Make the jet of an air ejector: 6 bar feed, 7 at most, using no more than 2 Nl/s at 6 bar. Datum is the mouth of the plastic tube it plugs into, downstream positive.

- Upstream: an 11 mm H7 bore from −6 to −15, where the feed enters. A metal floor stands at −3, and the tube may grow 1.5 mm toward it.
- The tube: 16.5 mm outside, 14.8 bore narrowing half a degree a side. Two V notches in its rim, 4.2 mm wide and 2.4 deep. At 90° to them, two slots 7.5 mm wide from 2.3 to 4.7, and suction windows from 7 to 13.
- Next nozzle: its face is at 14, with a 5.6 mm mouth. In line with the V notches it has two slots, 2.1 mm wide at their floors at 16, open outward from radius 4. It must be held there against 11 N of vacuum.

The jet should end 1.5 mm before that face. 1,500 a year.

Air use fixes the throat. At 1.3 mm and 6 bar it passes 2.2 g/s, about 1.8 Nl/s. Behind it the bore widens to 1.9 mm, 2.1 times the area, which expands the air to about 0.6 bar absolute before it leaves at 12.5.

I mould it in acetal, which holds its size in damp air, and drill the throat, since that hole alone sets the consumption. The feed O-ring's groove is turned, so no seam crosses it. It sits at −11, 5 mm inside the 11 mm bore.

The flange is 1.5 mm thick, which leaves the tube its room to grow. The feed presses it on the tube's rim with 95 mm² × 0.7 = 67 N, so the two barbs, which catch only 0.3 mm, bear handling loads alone. Two V keys set the angle.

Two posts, 2 × 1.5 mm, reach to 16 and hold the next nozzle. They stand in line with the keys, clear of the windows. A ring-shaped recess around the jet's root avoids a thick lump.

CAD program (FreeCAD, mm):

```python
"""Drive nozzle."""

import math
import FreeCAD as App
import Part
from FreeCAD import Vector

LEAD_IN = 0.4
EDGE = 0.3
DRAFT = 0.5
RELEASE = 0.1  # the draft of a short moulded face, as a length
MOULD_PLAY = 0.2  # the clearance of a moulded fit
GROOVE_W = 2.2
NOZZLE_SEAT_D = 11
MOUTH_D = 14.8
BORE_STEP = 0.6
SLEEVE = ((16.5, 17), (16, 43.5), (15, 81))
SNAP_AT = 2.5
SNAP_L = 2
SNAP_W = 4
SNAP_H = 0.45
VEE_W, VEE_TIP_W, VEE_L = 4, 0.8, 2.2  # keys that clock the drive nozzle in the body's mouth
NOZZLE_FLANGE_H, INLET_L, INLET_BORE_D, INLET_GROOVE_D, INLET_LEAD = 1.5, 13.5, 6.2, 8.6, 0.6
INLET_RING_AT = -11  # the feed seal lies 5 deep in its bore
PLUG_L, RECESS_D, RECESS_FLOOR = 5.5, 10.6, 1
JET_ROOT_D, JET_TIP_D, JET_TIP = 8.2, 3.6, 12.5
JET_BORE_TO, THROAT_FROM, THROAT_TO, THROAT_D, JET_EXIT_D = 3.5, 7, 8.5, 1.3, 1.9
POST_W, POST_T, POST_AT, POST_LEAD = 2, 1.5, 6.2, 0.4
POST_NOTCH_H = 2
SECOND_SEAT = 17
FLANGE_H = 3
INLET_D, INLET_END = NOZZLE_SEAT_D - MOULD_PLAY, -NOZZLE_FLANGE_H - INLET_L
POST_END = POST_NOTCH_H - FLANGE_H  # from the seat of the nozzle that the post stands in

ORIGIN, AXIS = Vector(0, 0, 0), Vector(0, 0, 1)


def slope(angle):
    return math.tan(math.radians(angle))


def half_section(corners):
    """A face on the XZ plane through (radius, height) corners; a third number rounds that corner."""
    points = [Vector(corner[0], 0, corner[1]) for corner in corners]
    edges = []
    last = points[0]  # the first corner is always sharp
    for i in range(1, len(corners)):
        point = start = end = points[i]
        arc = None
        if len(corners[i]) > 2:
            radius = corners[i][2]
            before = (points[i - 1] - point).normalize()
            after = (points[(i + 1) % len(points)] - point).normalize()
            half = before.getAngle(after) / 2
            start = point + before * (radius / math.tan(half))
            end = point + after * (radius / math.tan(half))
            middle = point + (before + after).normalize() * (radius / math.sin(half) - radius)
            arc = Part.Arc(start, middle, end).toShape()
        edges.append(Part.LineSegment(last, start).toShape())
        if arc:
            edges.append(arc)
        last = end
    edges.append(Part.LineSegment(last, points[0]).toShape())
    return Part.Face(Part.Wire(edges))


def band(inner_d, outer_d, low, high):
    """The half section of a plain ring or groove."""
    return half_section([(inner_d / 2, low), (outer_d / 2, low), (outer_d / 2, high), (inner_d / 2, high)])


def bore_r(at, steps):
    """Radius of the cartridge body's drafted bore, behind so many nozzle seats."""
    return (MOUTH_D - steps * BORE_STEP) / 2 - at * slope(DRAFT)


def vee_keys():
    """The outline of the drive nozzle's keys on the XZ plane."""
    root, tip = VEE_W / 2, VEE_TIP_W / 2
    return half_section([(-root, 0), (root, 0), (tip, VEE_L), (-tip, VEE_L)])


def jet_passage():
    """Corners of the drive nozzle's bore, from its inlet to its throat."""
    inlet, bore = INLET_END, INLET_BORE_D / 2
    return [(bore + EDGE, inlet), (bore, inlet + EDGE), (bore - EDGE, JET_BORE_TO), (THROAT_D / 2, THROAT_FROM)]


def post_tips(nozzle):
    """The edges of a nozzle's posts that meet the funnels of their notches."""
    top = SECOND_SEAT + POST_END
    return [e for e in nozzle.Edges if abs(e.CenterOfMass.z - top) < 0.01 and e.BoundBox.YLength > POST_T / 2]


inlet, spigot, flange = INLET_END, INLET_D / 2, SLEEVE[0][0] / 2
fit, recess, root = bore_r(PLUG_L, 0) - MOULD_PLAY / 2, RECESS_D / 2, JET_ROOT_D / 2
outside = [(spigot - INLET_LEAD, inlet), (spigot, inlet + 2 * INLET_LEAD), (spigot, -NOZZLE_FLANGE_H, 0.4), (flange - LEAD_IN, -NOZZLE_FLANGE_H),
           (flange, LEAD_IN - NOZZLE_FLANGE_H), (flange, 0), (fit, 0), (fit, PLUG_L - 2 * EDGE), (fit - EDGE, PLUG_L)]
jet = [(recess + RELEASE, PLUG_L), (recess, RECESS_FLOOR, 0.4), (root + RELEASE, RECESS_FLOOR, 0.4), (root, PLUG_L),
       (JET_TIP_D / 2, JET_TIP), (JET_EXIT_D / 2, JET_TIP), (THROAT_D / 2, THROAT_TO)]
barb = [(fit - EDGE, SNAP_AT), (fit + SNAP_H, SNAP_AT), (fit + SNAP_H, SNAP_AT + EDGE), (fit - RELEASE, SNAP_AT + SNAP_L), (fit - EDGE, SNAP_AT + SNAP_L)]
barb_arc = math.degrees(SNAP_W / (fit + SNAP_H))

keys = vee_keys().translated(Vector(0, -MOUTH_D, 0)).extrude(Vector(0, 2 * MOUTH_D, 0))
keys = keys.common(band(2 * (fit - EDGE), 2 * flange, 0, VEE_L).revolve(ORIGIN, AXIS, 360))

nozzle = half_section(outside + jet + jet_passage()[::-1]).revolve(ORIGIN, AXIS, 360)

# Groove for the feed seal
groove = band(INLET_GROOVE_D, MOUTH_D, INLET_RING_AT - GROOVE_W / 2, INLET_RING_AT + GROOVE_W / 2)
nozzle = nozzle.cut(groove.revolve(ORIGIN, AXIS, 360))

# Two barbs with a long lead-in snap into the body's slots, onto which the keys turn them
barbs = []
for side in (0, 180):
    section = half_section(barb).rotated(ORIGIN, AXIS, side - barb_arc / 2)
    barbs.append(section.revolve(ORIGIN, AXIS, barb_arc))

# Posts for the second nozzle
posts = []
post_l = SECOND_SEAT + POST_END - PLUG_L
for at in (POST_AT, -POST_AT):
    outlines = []
    for height in (0, post_l):
        x = POST_W / 2 - height * slope(DRAFT)
        y = POST_T / 2 - height * slope(DRAFT)
        z = PLUG_L + height
        outlines.append(Part.makePolygon([Vector(-x, at - y, z), Vector(x, at - y, z), Vector(x, at + y, z),
                                          Vector(-x, at + y, z), Vector(-x, at - y, z)]))
    posts.append(Part.makeLoft(outlines, True, True))

nozzle = nozzle.multiFuse(barbs + [keys] + posts).removeSplitter()
nozzle = nozzle.makeChamfer(POST_LEAD, post_tips(nozzle))

result = nozzle
Part.show(result)
```
